This panel closes the right side of a workshop cabinet against chips and coolant mist; 150 are needed a year. Measured from the cabinet's front face and the floor, it fills the 796.96 mm between the front and back panels, from 99.7 to 842 mm high, and is welded to 38.1 mm square corner posts and a deck edge behind it. Two beams of 50.8 x 25.4 mm, already welded in place, stick out 242 mm through it at 70 and 230 mm, 816.6 mm high. A stop button sits at 20.6 mm, 795 mm high: its lead needs a 16 mm way, and two rivet nuts in the post, 18.5 mm above and below, have heads 9 mm wide and 1 mm thick. Snap-in glands need 20.4 mm holes at (90, 679) and (280, 820) and a 14.4 mm hole at (90, 303); their catches sit 1.77 mm behind the flange.

The posts and the deck support this panel at its edges, so it can stay a flat sheet with no bends. I laser-cut it from DC01 steel, which welds to the frame and takes the same powder coat.

Two neighbours set the thickness. The glands' catches allow at most 1.77 mm, and the rivet nut heads need more than 1 mm if the button is to sit flat on the panel. At 1.52 mm both work, with 0.25 mm left for paint under the catches.

The beams are in place before the panel, so it has to slide over their full 242 mm. Their openings are 51.8 x 26.4 mm, which gives 0.5 mm on each side. Left open, that gap would let coolant mist into the cabinet all round both beams. I therefore have it filled with polyurethane sealant after powder coating and wiped flush, before anything is bolted to the beams. The holes over the rivet nuts are 10 mm, 0.5 mm clear all round the heads. Every opening comes from the same laser cut.

The part in build123d (millimetres):

```python
"""Right skin, drawn lying flat: x runs back from the cabinet's front face, y up from the floor, z outward from the panel's inside face."""

from build123d import *

DEPTH = 800
LOW_Z = 842
SKIN = 1.52
BOX = 38.1
CASTER_H = 87
FOOT_T = 12.7
SILL_Z = CASTER_H + FOOT_T
POST_Y = (SKIN + BOX / 2, DEPTH - SKIN - BOX / 2)
STOP_Z = (841, 795)
STOP_WAY = 16
STOP_SCREWS = 37
GLAND_Y, GLAND_HOLE, PORT_HOLE = 90, 20.4, 14.4
AIR_OUT_Z = 303
PENDANT_GLAND_Z = 679
ARM_GLAND = (280, 820)
BASE_XY, RISER_BOLTS = (689, 150), 160
BEAM_W, BEAM_H = 50.8, 25.4
BEAM_Y = (BASE_XY[1] - RISER_BOLTS / 2, BASE_XY[1] + RISER_BOLTS / 2)
PLATE_T = 12.7
BEAM_Z = LOW_Z - PLATE_T - BEAM_H / 2
RIVET_NUT = 6


def grid(dx, dy, x=0, y=0, z=0):
    """The corners of a rectangle; two places if one side is 0."""
    return [Pos(x + i * dx / 2, y + k * dy / 2, z) for i in ((-1, 1) if dx else (0,)) for k in ((-1, 1) if dy else (0,))]


def panel(plane, w, h, r=0, places=(Pos(),)):
    with BuildSketch(plane) as shape:
        with Locations(*places):
            RectangleRounded(w, h, r) if r else Rectangle(w, h)
    return shape.sketch


def holes(places, d, depth):
    """Plain holes, each down the z axis of its place."""
    add([place * Solid.make_cylinder(d / 2, depth, Plane((0, 0, -depth))) for place in places], mode=Mode.SUBTRACT)


def side_sheet(z0, z1):
    extrude(panel(Plane.XY, DEPTH - 2 * SKIN, z1 - z0, places=[Pos(DEPTH / 2, (z0 + z1) / 2)]), SKIN)


def stop_holes(z):
    holes([Pos(POST_Y[0], z, SKIN)], STOP_WAY, SKIN)
    holes(grid(0, STOP_SCREWS, POST_Y[0], z, SKIN), RIVET_NUT + 4, SKIN)


with BuildPart() as skin:
    side_sheet(SILL_Z, LOW_Z)
    extrude(panel(Plane.XY, BEAM_W + 1, BEAM_H + 1, places=[Pos(y, BEAM_Z) for y in BEAM_Y]), SKIN, mode=Mode.SUBTRACT)  # the gap round each beam is filled with sealant after coating
    stop_holes(STOP_Z[1])
    holes([Pos(GLAND_Y, PENDANT_GLAND_Z, SKIN), Pos(*ARM_GLAND, SKIN)], GLAND_HOLE, SKIN)
    holes([Pos(GLAND_Y, AIR_OUT_Z, SKIN)], PORT_HOLE, SKIN)

result = skin.part
```
